This part encloses a robot's sprung left drive wheel and holds its arm down in the floor's bearing saddles. 200,000 a year; dust, hair and splashes.

Datum: floor under the body's centre; x left, y rearward, z up, in mm.
- Tyre: 72 across, x 110.5 to 128.5, axle y 2, z 36 when raised.
- Gear arm: x 129 to 146.5, top z 57.5; above the axle, z 56.6. It drops 27° about y −54.3, z 41.9.
- Pivot journals: 27.9 across at x 106.6 to 109.6; 8 across at x 149 to 151.5. Saddles close them from below.
- A 4 wide horn on the arm, x 142.5, rises to z 72 and moves from y −51.5 to −39.6. A 7 mm spring pulls it rearward with 21 N at z 68.8 and needs an anchor at y 28.
- Both ends of travel need stops; up to 20 N at the upper one.
- Drop switch: underside z 63, screws at (127.75, −43.3) and (134.25, −43.3). A lug, x 129 to 133, reaches it from the arm.
- Screw posts, tops z 32.5: (128.5, −79), (101.5, 17), (156.5, 12).
- Deck above: z 75.5.
- Robot's own floor, on which the housing stands: top z 23.5.

The tyre needs height and the spring needs room above the arm, so the roof has two levels. Over the tyre it stands at 75.1 mm, 1.3 mm clear inside. Over the gear arm it steps down to 60 mm, 0.7 mm clear, and the spring runs above that shelf.

The bearings are slots open at the foot, 28.1 and 8.3 mm wide. The housing drops straight over the fitted arm, and the mould needs no slides. Only 4 mm of wall is left above the large slot, so a rib 5 mm high bridges it.

The horn passes through a slot whose rear end is the lower stop. A rib under the shelf meets the arm above its axle as the upper stop. A notched post anchors the spring, and two bosses carry the switch beside an opening for its lug. Three ears, 3 mm thick, sit on the screw posts.

PC-ABS is tough enough for knocks, with walls of 1.8 mm.

The model, in FreeCAD:

```python
"""Left wheel housing."""

import math

import FreeCAD as App
import Part
from FreeCAD import Vector

DRAFT = 0.6
THIN = 1.8
LEAN = math.tan(math.radians(DRAFT))
MEDIUM, SMALL = 2.6, 2.2  # thread-forming screws
PILOT = {SMALL: 1.75}
CLEAR = {MEDIUM: 2.9}
BOSS = {SMALL: 4.8}
FLOOR_TOP = 23.5
GEAR_ROOM = 15.5
MOTOR_PINION = (0.5, 12, 0.3)
WHEEL_GEARS = [(0.5, 48, -0.3), (0.6, 14, 0.3), (0.6, 50, -0.3), (0.8, 12, 0.3), (0.8, 44, -0.3)]
WHEEL_D = 72
AXLE_Y = 2
ARM_X = 129
ARM_TILT = 6
HORN = 27
HORN_W = 4
SPRING_POST_Y = 28
WELL_X, WELL_Y, WELL_STEP_X, WELL_TOP, WELL_SHELF = (107.2, 151.3), (-74, 41), 132, 75.1, 60
WELL_EARS, WELL_EAR_Z, WELL_EAR_T = [(128.5, -79), (101.5, 17), (156.5, 12)], 32.5, 3
DROP_SWITCH = (131, -44.8)
DROP_FEET = [(-3.25, 1.5), (3.25, 1.5)]
DROP_Z = 63


def polar(radius, angle, about=(0, 0)):
    return (about[0] + radius * math.cos(math.radians(angle)), about[1] + radius * math.sin(math.radians(angle)))


def rect(x0, x1, y0, y1, z, radii=None):
    """A closed outline at height z. The radii run counterclockwise from the corner (x0, y0)."""
    if radii is None:
        return Part.makePolygon([Vector(x0, y0, z), Vector(x1, y0, z), Vector(x1, y1, z), Vector(x0, y1, z), Vector(x0, y0, z)])
    a, b, c, d = radii
    up = Vector(0, 0, 1)
    arcs = [
        Part.makeCircle(a, Vector(x0 + a, y0 + a, z), up, 180, 270),
        Part.makeCircle(b, Vector(x1 - b, y0 + b, z), up, 270, 360),
        Part.makeCircle(c, Vector(x1 - c, y1 - c, z), up, 0, 90),
        Part.makeCircle(d, Vector(x0 + d, y1 - d, z), up, 90, 180),
    ]
    edges = []
    for k, arc in enumerate(arcs):
        after = arcs[(k + 1) % 4]
        edges += [arc, Part.makeLine(arc.valueAt(arc.LastParameter), after.valueAt(after.FirstParameter))]
    return Part.Wire(edges)


def prism(x0, x1, y0, y1, start, end, radii=None):
    """The rectangle, true at height start, run up to height end and narrowing by the draft."""
    g = LEAN * (end - start)
    top_radii = [r - g for r in radii] if radii else None
    return Part.makeLoft([rect(x0, x1, y0, y1, start, radii), rect(x0 + g, x1 - g, y0 + g, y1 - g, end, top_radii)], True, True)


def box(x0, x1, y0, y1, z0, z1):
    return Part.makeBox(x1 - x0, y1 - y0, z1 - z0, Vector(x0, y0, z0))


def pitch_distance(a, b):
    return a[0] * (a[1] + b[1]) / 2


def shafts(gears):
    """Where the two cluster gears and the output stand, from the motor."""
    first = pitch_distance(MOTOR_PINION, gears[0])
    second = first + pitch_distance(*gears[1:3])
    return first, second, second + pitch_distance(*gears[3:5])


ARM = shafts(WHEEL_GEARS)[2]
AXLE = (AXLE_Y, WHEEL_D / 2)
PIVOT = polar(ARM, 180 - ARM_TILT, AXLE)
HORN_X, HORN_TIP = ARM_X + GEAR_ROOM - HORN_W / 2, polar(HORN, 90 - ARM_TILT, PIVOT)
DROP_SCREWS = [(DROP_SWITCH[0] + x, DROP_SWITCH[1] + y) for x, y in DROP_FEET]


def notch(at, width, to, start, end):
    """A slot along x with a round top about the point (y, z), open at height to."""
    (y, z), half = at, width / 2
    spread = half + LEAN * (z - to)
    left, right = Vector(start, y - half, z), Vector(start, y + half, z)
    sides = Part.makePolygon([left, Vector(start, y - spread, to), Vector(start, y + spread, to), right])
    arc = Part.Arc(right, Vector(start, y, z + half), left).toShape()
    return Part.Face(Part.Wire(sides.Edges + [arc])).extrude(Vector(end - start, 0, 0))


ARM_R = (15, 20.6)
HORN_SLOT_END = -37.7  # the horn stops here with the wheel dropped

(x0, x1), (y0, y1) = WELL_X, WELL_Y


def well(g, start, end):
    return prism(x0 + g, x1 - g, y0 + g, y1 - g, start, end, [4 - g, 10 - g, 8 - g, 4 - g])


def high(g, start, end):
    return prism(x0 + 0.38 + g, WELL_STEP_X - g, -39 + g, y1 - 0.38 - g, start, end, [3.6 - g] * 4)


housing = well(0, FLOOR_TOP, WELL_SHELF)
housing = housing.fuse(high(0.01, WELL_SHELF, WELL_TOP))
housing = housing.fuse(prism(x0 + 0.5, x0 + 2.9, y0 + 4.5, -35, WELL_SHELF, WELL_SHELF + 5))  # bridges the notch of the inner pivot
housing = housing.cut(well(THIN, FLOOR_TOP, WELL_SHELF - THIN))
housing = housing.cut(high(THIN, WELL_SHELF - THIN, WELL_TOP - THIN))
housing = housing.cut(notch(PIVOT, 28.1, FLOOR_TOP, x0 - 1, x0 + 4))
housing = housing.cut(notch(PIVOT, 8.3, FLOOR_TOP, x1 - 4, x1 + 1))
housing = housing.cut(box(HORN_X - 2.6, HORN_X + 2.6, PIVOT[0] - 3.6, HORN_SLOT_END, WELL_SHELF - THIN, WELL_SHELF))
housing = housing.fuse(box(ARM_X + 10, ARM_X + 17, AXLE_Y - 0.8, AXLE_Y + 0.8, AXLE[1] + ARM_R[1], WELL_SHELF - THIN))  # the arm's upper stop
housing = housing.fuse(prism(HORN_X - 1.2, HORN_X + 1.2, SPRING_POST_Y, SPRING_POST_Y + 12, WELL_SHELF, HORN_TIP[1] + 3.5))
housing = housing.cut(box(HORN_X - 2, HORN_X + 2, SPRING_POST_Y + 3, SPRING_POST_Y + 4.5, HORN_TIP[1] + 0.5, HORN_TIP[1] + 3.5))
housing = housing.cut(box(ARM_X - 0.7, ARM_X + HORN_W + 0.7, PIVOT[0] - 12.4, PIVOT[0] + 5, WELL_SHELF - THIN, WELL_SHELF))

# Screw bosses with their pilot holes
for x, y in DROP_SCREWS:
    height, depth = DROP_Z - WELL_SHELF, DROP_Z - WELL_SHELF + THIN
    housing = housing.fuse(Part.makeCone(BOSS[SMALL] / 2 + LEAN * height, BOSS[SMALL] / 2, height, Vector(x, y, WELL_SHELF)))
    housing = housing.cut(Part.makeCone(PILOT[SMALL] / 2 - LEAN * depth, PILOT[SMALL] / 2, depth, Vector(x, y, DROP_Z - depth)))

for at, facing in zip(WELL_EARS, (-90, 180, 0)):
    root = min(abs(at[0] - x0), abs(at[0] - x1)) + 1 if facing % 180 == 0 else y0 - at[1] + 1
    arc = Part.Arc(Vector(0, -3.4, 0), Vector(3.4, 0, 0), Vector(0, 3.4, 0)).toShape()
    sides = Part.makePolygon([Vector(0, 3.4, 0), Vector(-root, 5, 0), Vector(-root, -5, 0), Vector(0, -3.4, 0)])
    ear = Part.Face(Part.Wire([arc] + sides.Edges)).extrude(Vector(0, 0, WELL_EAR_T))
    ear.Placement = App.Placement(Vector(at[0], at[1], WELL_EAR_Z), App.Rotation(Vector(0, 0, 1), facing))
    housing = housing.fuse(ear)
    housing = housing.cut(Part.makeCylinder(CLEAR[MEDIUM] / 2, WELL_EAR_T, Vector(at[0], at[1], WELL_EAR_Z)))

result = housing.removeSplitter()
Part.show(result)
```
